Exhaust gas has to get from a silencer, inside a transporter's engine housing, to the open air at the vehicle's side.

Datum: centre of the pipe's start; x rearward, y toward the far side, z up, in mm. The gas leaves at the near side, toward -y.

- Starts along x, welded to a flange with an 83 bore.
- Leaves through an opening in the rear wall at x = 279 to 285. It is 119 wide, and its rounded lower end reaches z = -115. Lagging 6 thick goes on the pipe.
- Steered wheels sweep everything beyond x = 460.
- Nothing below z = -665 (housing underside) or beyond y = -635 (near deck edge).
- Must blow outward, low down, away from the load.
- About 0.2 m³/s of hot gas.
- Rain must not run back to the silencer.
- 20 a year.

Two bends are enough: one turns the pipe down just as it passes the wall, the other turns it out to the side. The first straight is 180 mm, the drop between the bends 190 mm and the outlet run 360 mm.

Both bends have a radius of 180 mm, about twice the diameter, so one mandrel tool makes them. The pipe's rear face with lagging reaches x = 411, which leaves 49 mm to the sweeping wheels.

The second bend stops at 82 degrees. The outlet therefore falls 8 degrees toward its mouth, and rain runs out. The mouth ends near y = -512 and its lowest edge at z = -642, inside both limits.

The tube is stainless 304, 89 x 3 mm. Its 83 mm bore matches the flange and passes 0.2 m³/s at about 37 m/s. Stainless steel withstands heat and wet without paint, which would burn off.

The part in build123d (millimetres):

```python
"""Tail pipe."""

from math import cos, radians, sin
from build123d import *

PIPE_D = 89
PIPE_WALL = 3
PIPE_R = 180
PIPE_RUNS = (180, 190, 360)
PIPE_BENDS = (90, 82)


def pipe_line(start=0, short=0):
    """The tail pipe's centre line: back, down, and out to the side."""
    x, z, lean = PIPE_RUNS[0] + PIPE_R, -PIPE_R - PIPE_RUNS[1], radians(PIPE_BENDS[1])
    with BuildLine() as line:
        first = Line((start, 0, 0), (PIPE_RUNS[0], 0, 0))
        TangentArc(first @ 1, (x, 0, -PIPE_R), tangent=(1, 0, 0))
        Line((x, 0, -PIPE_R), (x, 0, z))
        bend = TangentArc((x, 0, z), (x, -PIPE_R * (1 - cos(lean)), z - PIPE_R * sin(lean)), tangent=(0, 0, -1))
        Line(bend @ 1, bend @ 1 + (bend % 1) * (PIPE_RUNS[2] - short))
    return line.wire()


path = pipe_line()
d = PIPE_D
wall = PIPE_WALL

with BuildPart() as tube:
    with BuildSketch(Plane(path @ 0, z_dir=path % 0)):
        Circle(d / 2)
        Circle(d / 2 - wall, mode=Mode.SUBTRACT)
    sweep(path=path)

result = tube.part
```
